Two gripper jaws come up through this plate, which also steadies the tip of the pinion that drives them. Datum: underside and pinion axis.
- Housing below: 37 x 51 mm.
- Jaw bars: 5 wide, 30 long, corner radius 1.3, at x ±13.2. They move in opposite directions and reach y ±24. Their tops stand 9.4 above the datum and must stay clear of the plate for fingertips.
- Pinion tip: 3 mm journal ending at 2.8, in a 3 x 7 x 3 ball bearing that starts at the datum.
- Two posts below: 2 mm dowels standing 3 high at (−3.2, −17.3) and (3.2, 17.3), and clearance for M2.5 x 30 screws at (0, ±21). The threads lie in a bracket 17.5 below the datum.
- The jaws have their own guides.
- Bench use, IP20; 600 a year.

The plate must not guide the jaws, only let them through. Slots 5.5 x 48.4 leave 0.25 at each side and 0.2 at the end of travel. The part of a slot that the jaw leaves open is only 5.5 wide, which keeps fingers out, as IP20 asks. Their 1.35 mm corner radius needs a small cutter, so I keep the plate to 7 mm. The jaws then stand 2.4 above it.

The bearing's position matters most. Two 2.02 mm holes fit over the dowels and place the plate, and the bearing is bonded into a 7.1 mm seat, where the adhesive takes up the last hundredths. A 5.5 mm relief behind the seat frees the inner ring and the pinion's tip. It stops 3.3 below the top, so the outside stays closed.

Two countersunk M2.5 screws hold the plate down flush. Milled 6061-T6 suits the slots and bores, and anodising protects the face that users see.

The model, in FreeCAD:

```python
"""Top plate."""

import FreeCAD as App
import Part
from FreeCAD import Vector
from math import radians, tan

CLEAR = {1.6: 1.8, 2: 2.2, 2.5: 2.7}
COUNTERSINK = {1.6: 3.5, 2: 4.4, 2.5: 5.5}
LEAD_IN = 0.3
DOWEL_L = 6
DOWEL_SLIP = 2.02
BOX_W, BOX_L, BOX_CORNER, BOX_SEAM = 37, 51, 1.1, 0.3
TOP_H = 7
TOP_BOLTS = [(0, -21), (0, 21)]
TOP_DOWELS = [(-3.2, -17.3), (3.2, 17.3)]
JAW_X = 13.2
TRACK_W, TRACK_L, TRACK_R = 5.5, 48.4, 1.35
TIP_RELIEF_D = 5.5
TIP_RELIEF_H = 3.7
TIP_SEAT = (7.1, 3.2)
UP = Vector(0, 0, 1)
DOWN = Vector(0, 0, -1)


def mouth(at, way, d):
    """A 90 degree countersink or lead-in, d across at the face."""
    return [Part.makeCone(d / 2, 0, d / 2, at, way)]


def bore(at, way, d, depth, lead=0):
    tools = [Part.makeCylinder(d / 2, depth, at, way)]
    if lead:
        tools.append(Part.makeCone(d / 2 + lead, d / 2 - lead, 2 * lead, at, way))
    return tools


def drilled(at, way, d, depth):
    """A blind hole that ends in the drill's point."""
    point = Part.makeCone(d / 2, 0, d / 2 / tan(radians(70)), at + way * depth, way)
    return bore(at, way, d, depth) + [point]


def reamed(at, way, d, depth):
    return bore(at, way, d, depth) + drilled(at, way, d - 0.2, depth + 0.6)


def countersunk(at, way, d, depth):
    return bore(at, way, CLEAR[d], depth) + mouth(at, way, COUNTERSINK[d])


def rim(part):
    """The outer edges of the top and bottom faces of a prism TOP_H high."""
    return [e for e in part.Edges if abs(e.CenterOfMass.z - TOP_H / 2) > TOP_H / 4]


def chamfered(length, width, corner):
    x, y = length / 2, width / 2
    points = [
        Vector(x, -y + corner, 0),
        Vector(x, y - corner, 0),
        Vector(x - corner, y, 0),
        Vector(-x + corner, y, 0),
        Vector(-x, y - corner, 0),
        Vector(-x, -y + corner, 0),
        Vector(-x + corner, -y, 0),
        Vector(x - corner, -y, 0),
    ]
    return Part.Face(Part.makePolygon(points + points[:1]))


plate = chamfered(BOX_W, BOX_L, BOX_CORNER).extrude(Vector(0, 0, TOP_H))
plate = plate.makeChamfer(BOX_SEAM, rim(plate))

tools = []
for x in (-JAW_X, JAW_X):
    track = Part.makeBox(TRACK_W, TRACK_L, TOP_H, Vector(x - TRACK_W / 2, -TRACK_L / 2, 0))
    corners = [e for e in track.Edges if e.BoundBox.ZLength > TOP_H / 2]
    tools.append(track.makeFillet(TRACK_R, corners))

tools += bore(Vector(0, 0, 0), UP, *TIP_SEAT, LEAD_IN)  # seat of a 683
tools += bore(Vector(0, 0, 0), UP, TIP_RELIEF_D, TIP_RELIEF_H)
for x, y in TOP_BOLTS:
    tools += countersunk(Vector(x, y, TOP_H), DOWN, 2.5, TOP_H)
for x, y in TOP_DOWELS:
    tools += reamed(Vector(x, y, 0), UP, DOWEL_SLIP, DOWEL_L / 2 + 0.3)

for tool in tools:
    plate = plate.cut(tool)

result = plate.removeSplitter()
Part.show(result)
```
